On each side of a toy robot, a bent ribbed hose arches over the shell. We need the piece that joins each end of that hose to the brick frame, 200,000 a year.

Take the axis of the frame pin as datum; it runs fore and aft. The pin is the standard split one: 4.98 mm body, 5.4 mm lip, and a 6 mm collar of which 0.8 mm sinks into each piece. Neighbouring bricks sit at 8 mm pitch along it. The hose comes straight down from above. Its end face is 4.2 mm above the datum, its bore is 4.71 mm, and it stays straight for 3.8 mm before it bends. A panel lies 4.1 mm below the datum.

Children will tug the hose. It should come off by hand and push back on.

The piece needs a pin hole one way and a plug for the hose at right angles to it. I make the body a standard brick eye, 7.8 mm across and 7.8 mm thick. That leaves 0.2 mm to the panel below and to the next brick.

For the plug I use the standard cross axle section, 4.75 mm across. It squeezes into the 4.71 mm bore by 0.04 mm, enough to hold a light hose and still let go by hand. It also fits any cross hole in the child's other bricks. A 6.8 mm round neck ends in a shoulder 4.1 mm from the pin axis, just under the hose's end. The plug stands 4.2 mm beyond it, with a 0.4 mm lead-in.

ABS, injection moulded. The cross lies in the parting plane and the pin hole runs along the pull, so two plates form everything without slides.

The part in CadQuery (millimetres):

```python
"""Stub connector. The pin's axis is z here, and the plug points along +x, which is up on the robot."""

import math
import cadquery as cq

U = 8
THICK = 7.8
HALF = THICK / 2
BORE = 4.9
CBORE, CBORE_DEPTH = 6.2, 0.8
AXLE_D, AXLE_ARM = 4.75, 1.86
DRAFT = 0.6
SLOPE = math.tan(math.radians(DRAFT))


def both_ways(half):
    return half.mirror("XY", union=True)


def turned(*profile):
    """A profile of (radius, z) revolved about z."""
    return cq.Workplane("XZ").polyline(profile).close().revolve(360, (0, 0, 0), (0, 1, 0))


def pin_core(reach=U / 2):
    """Half a pin hole, from its waist out through the counterbore."""
    step = HALF - CBORE_DEPTH
    return turned(
        (0, 0),
        (BORE / 2, 0),
        (BORE / 2 + SLOPE * step, step),
        (CBORE / 2, step),
        (CBORE / 2 + SLOPE * (reach - step), reach),
        (0, reach),
    )


def cross_rod(start, end):
    """A length of cross axle along z, with a lead-in at each end."""
    r, lead = AXLE_D / 2, 0.4
    return (
        cq.Workplane("XY", origin=(0, 0, start))
        .rect(U, AXLE_ARM)
        .extrude(end - start)
        .union(cq.Workplane("XY", origin=(0, 0, start)).rect(AXLE_ARM, U).extrude(end - start))
        .intersect(turned((0, start), (r - lead, start), (r, start + lead), (r, end - lead), (r - lead, end), (0, end)))
    )


result = (
    both_ways(turned((0, 0), (HALF, 0), (HALF - SLOPE * HALF, HALF), (0, HALF)))
    .union(cq.Workplane("YZ").circle(3.4).extrude(4.1))
    .union(cross_rod(3, U + 0.3).rotate((0, 0, 0), (0, 1, 0), 90))
    .cut(both_ways(pin_core()))
)
```
